- Job: carries one corner of a floor-standing engraving machine on its M12 levelling foot, hidden inside a hollow steel leg.
- Leg: rectangular tube, inside 94 wide and 134 deep, inner corner radius 3. Datum: inner face of its rear wall, and the floor.
- Levelling stud: upright, midway across the leg, 40 from the datum wall. It turns during setting.
- An M12 nut, 18 across flats and 10.8 high, is welded on top of this part and takes the thread; the weld keeps it from lifting and turning. A lock nut tightens from below.
- Underside 44 above the floor. A spanner window in the rear wall reaches from 15 to 43.
- Load: 250 kg machine, 28 kg water and 30 kg work, on two diagonal feet if the floor is bad: 1.5 kN upward.
- Damp floor, washed down.
- 800 a year.

The part is a small bridge across the leg, pushed up in its middle by 1.5 kN. A flat plate does it, laser-cut from S235, which welds readily to the leg and is coated with it.

It is 93.6 wide, leaving 0.2 on each side for entry and a tight gap for welding. At 80 deep it touches the rear wall and puts the stud's hole exactly in its middle. The 3 mm corners match the tube's.

Thickness comes from bending. Taken as freely supported over 94 mm: 1,500 × 94 / 4 = 35 N·m. At the hole 66.5 mm of width remain, so 4 mm plate sees 35,250 / (66.5 × 16 / 6) = 199 MPa, under the 235 MPa yield. A 3 mm plate would see 353 MPa. The welded edges lower the real figure.

The hole is a plain 13.5, since the nut above carries the thread.

The part in OpenSCAD (millimetres):

```openscad
// Sole. The origin lies on the stud's axis in the underside, 40 from the datum wall and 44 above the floor; x runs across the leg, z up.

$fn = 96;

CLEAR_12 = 13.5;  // ISO 273 medium
FOOT_W = 100;
FOOT_WALL = 3;
FOOT_R = 6;
SOLE_T = 4;
SOLE_D = 80;
SOLE_PLAY = 0.2;

module rounded_rectangle(size, r) {
    offset(r = r)
        square([size.x - 2 * r, size.y - 2 * r], center = true);
}

module sole() {
    linear_extrude(height = SOLE_T)
        difference() {
            rounded_rectangle([FOOT_W - 2 * (FOOT_WALL + SOLE_PLAY), SOLE_D], FOOT_R - FOOT_WALL);
            circle(d = CLEAR_12);
        }
}

sole();
```
